- Closes the left leg, as seen from in front, of a panel handling cart over its steering motors and cables, against grit, splashes and hands.
- Datum: the top front corner of the leg's frame on its inner side. The frame runs 487 mm outward, 273 mm down and 960 mm back, where it meets the front of a cabinet. Over the last 63 mm the cabinet juts out above the leg, 3 mm over the frame's top. The frame's top edges are chamfered 3 mm at the front and 4 mm at the outer side.
- The frame's own wall closes the inner side. Top, front and outer side are open.
- The frame's floor has three 6.6 mm holes for fixing from below, 12 mm in from its outer edge and 77, 427 and 787 mm behind its front.
- The cover may stand no more than 5 mm outside the frame.
- It comes off forward for service, with the cabinet in place.
- No working load beyond knocks and a hand leaned on it. 30 a year.

Three open sides that meet at one corner suggest a single folded sheet. I cut 2 mm DC01 by laser and fold two flanges from the top, one for the front and one for the outer side, with 2 mm inside radius. The back and inner edges stay open, so the cover slides off forward.

Outside it measures 490 x 962 x 275 mm. That leaves 1 mm to the frame at the front and outer side and 1 mm to the cabinet, both behind and above, while the top rests on the frame.

At the corner each flange stops 0.2 mm short of the other's inner face. This leaves a small square groove outside, which the weld fills and which can be ground flush. At its upper end, where both bends stop, a 4 mm opening into the leg is left; the weld must close that too. The outer flange reaches down to the floor's underside, so tabs for the three screws can be welded inside it. Powder coat follows.

The part in CadQuery (millimetres):

```python
"""Left leg cover, as seen from in front. Lies on its top; the flanges are the front and the outer side.

The origin is the middle of the top's flat part, on its outer face; x runs outward, y back and z down the leg.
The frame's top front inner corner lies at (-243, -480, 2).
"""

import math

import cadquery as cq

LEG_IN, LEG_OUT, LEG_Z, LEG_TOP = 410, 900, 390, 665
FRONT = -560
SKIN, BEND_R = 2, 2
CAB_SEAM = 403


def flange(out, edge, half, height, t=SKIN, r=BEND_R, wider=(0, 0)):
    """Folds up the edge of a sheet that lies at that distance toward the direction out; wider closes a corner at either end."""
    out = cq.Vector(*out)
    along = out.cross(cq.Vector(0, 0, 1))
    plane = cq.Plane(origin=out * edge, xDir=out, normal=along)
    outer, c = r + t, math.sqrt(0.5)
    bend = (
        cq.Workplane(plane)
        .moveTo(0, 0)
        .threePointArc((outer * c, outer * (1 - c)), (outer, outer))
        .lineTo(r, outer)
        .threePointArc((r * c, outer - r * c), (0, t))
        .close()
        .extrude(half, both=True)
    )
    wall = (
        cq.Workplane(plane)
        .workplane(offset=-(half + wider[0]))
        .moveTo(r, outer)
        .lineTo(outer, outer)
        .lineTo(outer, height)
        .lineTo(r, height)
        .close()
        .extrude(2 * half + sum(wider))
    )
    return bend.union(wall)


COVER_W, COVER_L, FOLD = LEG_OUT - LEG_IN, CAB_SEAM - 1 - FRONT, SKIN + BEND_R
CORNER = BEND_R - 0.2  # flanges reach this far into a welded corner

result = (
    cq.Workplane("XY")
    .rect(COVER_W - FOLD, COVER_L - FOLD)
    .extrude(SKIN)
    .union(flange((1, 0, 0), (COVER_W - FOLD) / 2, (COVER_L - FOLD) / 2, LEG_TOP - LEG_Z, wider=(0, CORNER)))
    .union(flange((0, -1, 0), (COVER_L - FOLD) / 2, (COVER_W - FOLD) / 2, LEG_TOP - LEG_Z, wider=(CORNER, 0)))
)
```
